One utensil has to serve for rice, pasta and salad, and ride on the outside of a lunch box. It clips on a lug on the box's wall, and the lug's centre at the wall is the datum.

The lug is an upright-sided oblong, 17 mm along the wall and 5 mm high, and stands 6.2 mm out. It is split and springs. A seat round its foot is 0.4 mm proud. Under the lug, a bead starts 4.1 mm from the wall and slopes out to 0.65 mm proud; it should keep the utensil on until someone pulls.

There is room for 100 mm each way along the wall, 17 mm upward, 30 mm downward and 12 mm outward. In use, allow 5 N across the tip. It sees -18 to 70 °C, 1 m falls and food. We need 200,000 a year, at low cost.

A spork covers all three foods in one piece. It is PP, injection moulded in a two-plate tool with no undercut.

The handle is 3.8 mm thick, which fills the space between the lug's seat and its bead. Its slot is 17.6 x 5.4 mm, so it slides over the lug with little play, and its oblong shape stops the spork turning. Beside the slot, two strips 3.6 mm wide remain. With the handle held behind the slot and 5 N at the tip, up to 76 mm away, they see 5 x 76 / 17 = 22 MPa, below PP's yield of about 30 MPa.

The bowl is 33.5 mm wide, which just fits under the 17 mm limit. Its hollow faces the wall, so the domed back, 11 mm high, is outside and stays within the 12 mm. The whole spork is about 140 mm long.

Three notches leave four blunt tines. They also cut into the hollow, so it is a poor spoon for soup. Plain PP is brittle in the cold.

CAD program (CadQuery, mm):

```python
"""Spork. Its wall side lies on z = 0, and its slot at the origin."""

import cadquery as cq
from math import radians, sqrt, tan

DRAFT = 1.5
LUG_L = 17
LUG_H = 5
SPORK_PLAY = 0.2
HANDLE_L, HANDLE_W, HANDLE_T, NECK_X, NECK_R = 70, 12.6, 3.8, 20, 20
BOWL_X, BOWL_W, BOWL_FLANK_R, BOWL_T, BOWL_RISE = 54, 33.5, 45, 2, 4
DOME_X, DOME_H, DOME_R, DOME_LONG_R = 52, 11, 24.5, 46
HOLLOW_R = 21  # across the bowl the hollow is rounder than the back, and leaves a blunt rim for the lips
TINE_PITCH, NOTCH_X, NOTCH_ROOT, NOTCH_MOUTH = 6.6, 55, 2.2, 3.8


def lean(height, angle=DRAFT):
    return height * tan(radians(angle))


def dome(skin, r):
    """The solid under the back of the spork's bowl, or under a face whose crown lies a skin below it; r is its radius across the bowl."""
    long_r = DOME_LONG_R - skin
    half = sqrt(r * (2 * long_r - r)) - 2
    end_r = sqrt(long_r**2 - half**2) - (long_r - r)
    return (
        cq.Workplane("XZ")
        .moveTo(-half, 0)
        .lineTo(half, 0)
        .lineTo(half, -end_r)
        .threePointArc((0, -r), (-half, -end_r))
        .close()
        .revolve(360, (0, 0, 0), (1, 0, 0))
        .translate((DOME_X, 0, DOME_H - skin - r))
    )


def spork_hollow():
    """All that is taken from the spork's wall side: the bowl's hollow, the rise of its rim, and the slot."""
    rise = (
        cq.Workplane("XZ")
        .polyline([(NECK_X, 0), (NECK_X + 60, 0), (NECK_X + 60, lean(60, BOWL_RISE))])
        .close()
        .extrude(BOWL_W, both=True)
    )
    slot = (
        cq.Workplane("XY")
        .slot2D(LUG_L + 3 * SPORK_PLAY, LUG_H + 2 * SPORK_PLAY)
        .extrude(HANDLE_T, taper=DRAFT)
    )
    return dome(BOWL_T, HOLLOW_R).union(rise).union(slot)


r = BOWL_W / 2
back = (
    cq.Workplane("XY")
    .box(3 * HANDLE_L, 2 * BOWL_W, HANDLE_T, centered=(True, True, False))
    .union(dome(0, DOME_R))
    .edges()
    .filter(lambda e: abs(e.Center().z - HANDLE_T) < 0.01 and e.geomType() != "LINE")
    .fillet(5)
)

# Egg-shaped bowl and round-ended handle
w = HANDLE_W / 2
neck = BOWL_X - sqrt(BOWL_FLANK_R**2 - (BOWL_FLANK_R - r + w) ** 2)
outline = (
    cq.Workplane("XY")
    .moveTo(neck, -w)
    .radiusArc((BOWL_X, -r), -BOWL_FLANK_R)
    .threePointArc((BOWL_X + r, 0), (BOWL_X, r))
    .radiusArc((neck, w), -BOWL_FLANK_R)
    .lineTo(w - HANDLE_L, w)
    .threePointArc((-HANDLE_L, 0), (w - HANDLE_L, -w))
    .close()
)
shape = (
    cq.Sketch()
    .face(outline.val())
    .vertices(cq.selectors.BoxSelector((0, -r, -1), (BOWL_X - r, r, 1)))
    .fillet(NECK_R)
    .reset()
)

# Three notches, and blunt tines between them
for y in (-TINE_PITCH, 0, TINE_PITCH):
    root, end = NOTCH_X + abs(y) / 4, BOWL_X + r + 1
    shape = shape.polygon(
        [
            (root, y - NOTCH_ROOT / 2),
            (end, y - NOTCH_MOUTH / 2),
            (end, y + NOTCH_MOUTH / 2),
            (root, y + NOTCH_ROOT / 2),
            (root, y - NOTCH_ROOT / 2),
        ],
        mode="s",
    )
shape = (
    shape.vertices(cq.selectors.BoxSelector((NOTCH_X - 0.5, -r, -1), (BOWL_X + r / 2, r, 1)))
    .fillet(0.9)
    .reset()
    .vertices(cq.selectors.BoxSelector((BOWL_X + r / 2, -r, -1), (BOWL_X + 2 * r, r, 1)))
    .fillet(1.1)
    .reset()
)

spork = (
    cq.Workplane("XY")
    .placeSketch(shape)
    .extrude(DOME_H + 1, taper=1)
    .intersect(back)
    .edges()
    .filter(lambda e: abs(e.Center().z - HANDLE_T) < 0.01 and e.Center().x < 0)
    .fillet(0.6)
    .cut(spork_hollow())
)

result = spork
```
